The slide-in battery of a small drone needs its rear end: it closes the pack for good, houses the charger board and keeps the 84 g pack in the drone. Datum: rear face of the pack's flange, y rearward, z 0 the pack's middle; mm.

- Flange: x ±21.5, z −12.9 to 22.4, corners 4 below and 5.5 above. A tongue, 0.8 high, stands 1.1 inside its edge. The cap is welded on ultrasonically; the ridge that melts for this isn't drawn.
- Board: 36.4 x 30.2, z −10.2 to 20, rear face at y 4.65. Screws, 1.4 mm, at x ±14.8, z 6.6. USB socket at z −5.9; four lamps at z 11.6, 4 apart.
- Drone: on each side a passage 12.5 high, out to x 21.8, leads forward through notches in the flange, cut in to x 19.65, to a shoulder at y −7.75.

Two fingers must release it, many hundreds of times. Lithium cells inside: the plastic has to be self-extinguishing. 30,000 a year.

Separate catches and springs would add parts to a piece that a mould makes anyway, so the latches are cut free from the cap's own side walls. Flame-retardant PC-ABS is self-extinguishing and tough enough to flex.

Each latch is 12 mm high and 1.3 mm thick. It is rooted near the cap's rear wall and reaches forward to the shoulder, which its barb overlaps by 0.55 mm. Over 16.4 mm of free length, snapping in strains the root by 1.5 x 1.3 x 0.55 / 16.4² = 0.4%. To release it, fingers press only about 7 mm from the root, which raises this to 3 x 1.3 x 0.55 / (7 x 42.2) = 0.7%, still low enough for frequent use. A finger can press on until the latch meets the end of the flange's notch, 0.55 mm in and 9.4 mm from the root: 3 x 1.3 x 0.55 / (7 x 21.2) = 1.4%, just under the 1.5% or so that this plastic bears in frequent use. A shorter latch, starting at the rim, would strain far more. The slits beside it are 2 mm wide at the rim and about 1 mm at the root; their sides lean 3.5 degrees, as two tools shut there.

The rest is a shell with 1 mm walls that fits round the flange's tongue. Four screw bosses, 3.2 mm thick with 1.1 mm pilot holes, hold the board, and two posts back its upper end. Two of the bosses are level with the USB socket, where plugs pull and push. A plug's push, up to 35 N, drives the board forward, where only soft foam lies, so plain posts behind it would not hold it. The other screws are 12.5 mm higher and the posts another 11 mm, so the 0.8 mm board would bend by 35 x 12.5² x 23.5 / (3 x 20,000 x 1.55) = 1.4 mm, which would work at its solder joints with every charge. Between the lower screws, 20 mm apart, it bends by about 35 x 20³ / (48 x 20,000 x 0.72) = 0.4 mm, even if only the 16.8 mm of its height below the upper screws bears the push. The board's designer is asked for two more 1.6 mm holes, at x ±10, z −5.9. The pack's designer is asked for two more screws like the others, and for foam 16 mm wide instead of 24, which clears their heads. Openings serve the socket and the lamps.

The part in build123d (millimetres):

```python
"""Battery cap. A latch is cut free in each side wall; it reaches into the body and hooks behind a shoulder.
Drawn in its place in the drone: the brief's datum lies at y 55.15, z 24.4."""

import math
from build123d import *

CUT, KEEP = Mode.SUBTRACT, Mode.INTERSECT
SIDES = (1, -1)
WALL = 1
CORNER_R = 0.5
SHUT_OFF = 3.5
SMALL = dict(d=1.4, pilot=1.1, clear=1.6, boss=3.2, head=3.1)
TAIL_Y = 54
PACK_Z = 24.4
FLANGE_Y, FLANGE_T = TAIL_Y + 0.15, 1
CAP_X, CAP_Z, CAP_Y = 21.5, (11.5, 46.8), 65
LATCH_H, LATCH_T, LATCH_BARB, LATCH_TIP, LATCH_CATCH, LATCH_ROOT = 12, 1.3, 0.6, 45.1, 47.4, 63.6
LATCH_SIDE = CAP_X + 0.3
LATCH_SLIT = 2
CHARGER_Y = 59
CHARGER_T = 0.8
USB_Z, GAUGE_Z, GAUGE_PITCH = 18.5, 36, 4
CHARGER_SCREWS = [(14.8, 31), (10, USB_Z)]  # the lower pair holds the board against a plug's push
CHARGER_POSTS = [(x, 42) for x in (-10, 10)]


def polar(r, angle, centre=(0, 0)):
    return centre[0] + r * math.cos(math.radians(angle)), centre[1] + r * math.sin(math.radians(angle))


def lean(height, angle):
    return abs(height) * math.tan(math.radians(angle))


def pair(*places):
    """Each place, and its mirror image across x = 0."""
    return [(side * p[0], *p[1:]) for p in places for side in SIDES]


def whole(half):
    """The closed outline of a half that runs upward on the +x side."""
    return [*half, *((-x, y, r) for x, y, r in reversed(half))]


def oblong(x0, x1, y0, y1, r=0):
    (x0, x1), (y0, y1) = sorted((x0, x1)), sorted((y0, y1))
    return [(x0, y0, r), (x1, y0, r), (x1, y1, r), (x0, y1, r)]


def belt(circles, z=0):
    """The face inside a line drawn anticlockwise round circles (x, y, r); a negative r is a hollow curve."""
    ahead = [*circles[1:], circles[0]]
    normals = [math.degrees(math.atan2(b[1] - a[1], b[0] - a[0]) - math.acos((a[2] - b[2]) / math.dist(a[:2], b[:2]))) for a, b in zip(circles, ahead)]
    edges = []
    for k, (a, b) in enumerate(zip(circles, ahead)):
        before, after = normals[k - 1], normals[k]
        turn = (after - before) % 360 if a[2] > 0 else -((before - after) % 360)
        if a[2]:
            edges.append(Edge.make_three_point_arc(*((*polar(a[2], before + turn * f, a), z) for f in (0, 0.5, 1))))
        edges.append(Edge.make_line((*polar(a[2], after, a), z), (*polar(b[2], after, b), z)))
    return Face(Wire(edges))


def outline(corners, z=0, inset=0):
    """The face inside a polygon of corners (x, y, radius), drawn in by inset."""
    if sum(a[0] * b[1] - a[1] * b[0] for a, b in zip(corners, [*corners[1:], corners[0]])) < 0:
        corners = corners[::-1]
    circles = []
    for k, (x, y, r) in enumerate(corners):
        here = Vector(x, y)
        u, v = (here - Vector(corners[k - 1][:2])).normalized(), (Vector(corners[(k + 1) % len(corners)][:2]) - here).normalized()
        way = math.copysign(1, u.cross(v).Z)
        radius = way * max(r - way * inset, 0.2) if r else 0
        centre = here + Vector(-u.Y - v.Y, u.X + v.X) * ((inset + radius) / (1 + u.dot(v)))
        circles.append((centre.X, centre.Y, radius))
    return belt(circles, z)


def pad(corners, z0, z1, draft=0, inset=0, on=Plane.XY, mode=Mode.ADD):
    """An outline raised from z0 to z1, narrowing by its draft."""
    if not draft:
        return extrude(on * outline(corners, z0, inset), z1 - z0, dir=on.z_dir, mode=mode)
    return loft([on * outline(corners, z0, inset), on * outline(corners, z1, inset + lean(z1 - z0, draft))], ruled=True, mode=mode)


def rounds(places, z0, z1, d, draft=0, on=Plane.XY, mode=Mode.ADD):
    """Bosses or holes of diameter d at z1, wider toward z0 by their draft."""
    feet = [Plane(on.from_local_coords((p[0], p[1], z0)), x_dir=on.x_dir, z_dir=on.z_dir * math.copysign(1, z1 - z0)).location for p in places]
    with Locations(*feet):
        stand = (Align.CENTER, Align.CENTER, Align.MIN)
        if draft:
            Cone(d / 2 + lean(z1 - z0, draft), d / 2, abs(z1 - z0), align=stand, mode=mode)
        else:
            Cylinder(d / 2, abs(z1 - z0), align=stand, mode=mode)


def turned(profile, at=Location(), mode=Mode.ADD):
    """A profile of (r, z) revolved about the z axis of at."""
    section = at * Plane.XZ.location * Face(Wire.make_polygon([(r, z, 0) for r, z in profile]))
    return revolve(section, Axis(at.position, Plane(at).z_dir), mode=mode)


def seats(places, z0, z1, d, lead=0.3, on=Plane.XY, draft=0):
    """Blind holes from their mouth at z0 to z1, with a lead-in."""
    way, taper = math.copysign(1, z1 - z0), lean(z1 - z0, draft) / 2
    profile = [(0, z0), (d / 2 + lead, z0), (d / 2 + taper, z0 + way * lead), (d / 2 - taper, z1), (0, z1)]
    add([turned(profile, on.location * Pos(p[0], p[1]), Mode.PRIVATE) for p in places], mode=CUT)


def pilots(places, z0, z1, size, on=Plane.XY):
    """Cored holes for thread-forming screws."""
    seats(places, z0, z1, size["pilot"], 0.2, on, 0.7)


def level(builder, axis, at):
    """The edges that lie in one plane across an axis."""
    return [e for e in builder.edges() if all(abs((e @ t).dot(axis.direction) - at) < 1e-4 for t in (0, 0.5, 1))]


ALONG = Plane((0, 0, 0), x_dir=(1, 0, 0), z_dir=(0, -1, 0))  # sketches in (x, z), raised toward the nose


def cap_outline():
    return whole([(CAP_X, CAP_Z[0], 4), (CAP_X, CAP_Z[1], 5.5)])


def gauge_places():
    return [((k - 1.5) * GAUGE_PITCH, GAUGE_Z) for k in range(4)]


def latch_slits(side):
    for way in SIDES:
        edge = PACK_Z + way * LATCH_H / 2
        pad(oblong(side * (CAP_X - 3), side * (CAP_X + 1), edge, edge + way * LATCH_SLIT), -FLANGE_Y - FLANGE_T, -LATCH_ROOT, SHUT_OFF, on=ALONG, mode=CUT)


def barb_room(side, tip, mode=Mode.ADD):
    """A latch's barb and the way to it, which narrows from the cap's rim, for the tool that forms the catch."""
    half = LATCH_H / 2 - 0.05
    return pad(oblong(side * (CAP_X - 1.2), side * (CAP_X + 3), PACK_Z - half, PACK_Z + half), -FLANGE_Y - FLANGE_T, -tip, SHUT_OFF, on=ALONG, mode=mode)


front, catch, barb = FLANGE_Y + FLANGE_T, LATCH_CATCH - 0.25, LATCH_SIDE + LATCH_BARB - 0.05
low, high = PACK_Z - LATCH_H / 2, PACK_Z + LATCH_H / 2
with BuildPart() as cap:
    pad(cap_outline(), -front, -CAP_Y, 1.5, on=ALONG)
    fillet(cap.faces().sort_by(Axis.Y)[-1].edges(), 1.3)
    pad(cap_outline(), -front, WALL - CAP_Y, 1.5, WALL, ALONG, CUT)
    fillet(level(cap, Axis.Y, CAP_Y - WALL), CORNER_R)
    for side in SIDES:
        root = CAP_X - LATCH_T - lean(CAP_Y - WALL - front, 1.5)
        leaf = [(CAP_X - LATCH_T, front, 0), (CAP_X - 0.5, front, 0), (CAP_X - 0.8, CAP_Y - 0.7, 0), (root - CORNER_R, CAP_Y - 0.7, 0), (root - CORNER_R, CAP_Y - WALL, 0), (root, CAP_Y - WALL, CORNER_R)]
        pad([(side * x, y, r) for x, y, r in leaf], low - LATCH_SLIT / 2, high + LATCH_SLIT / 2)
        latch_slits(side)
        pad(oblong(side * (CAP_X - LATCH_T), side * CAP_X, low, high), -front, -LATCH_TIP, 0.52, on=ALONG)
        hook = [(CAP_X - 0.5, front), (CAP_X - 0.5, LATCH_TIP + 0.1), (CAP_X - 0.15, LATCH_TIP + 0.1), (barb, catch - 0.4), (barb, catch), (CAP_X + 0.08, catch), (CAP_X, front)]
        with BuildPart():
            pad([(side * x, y, 0) for x, y in hook], low, high)
            barb_room(side, LATCH_TIP, KEEP)
    rounds(pair(*CHARGER_SCREWS), 0.5 - CAP_Y, -CHARGER_Y - CHARGER_T, SMALL["boss"], 0.6, ALONG)
    rounds(CHARGER_POSTS, 0.5 - CAP_Y, -CHARGER_Y - CHARGER_T, 1.8, 0.6, ALONG)
    pilots(pair(*CHARGER_SCREWS), -CHARGER_Y - CHARGER_T, 1 - CAP_Y, SMALL, ALONG)
    pad(oblong(-4.4, 4.4, USB_Z - 2, USB_Z + 2, 1), -CAP_Y, -CAP_Y + 2, on=ALONG, mode=CUT)  # USB micro-B
    rounds(gauge_places(), -CAP_Y, -CAP_Y + 2, 1.2, on=ALONG, mode=CUT)

result = cap.part
```
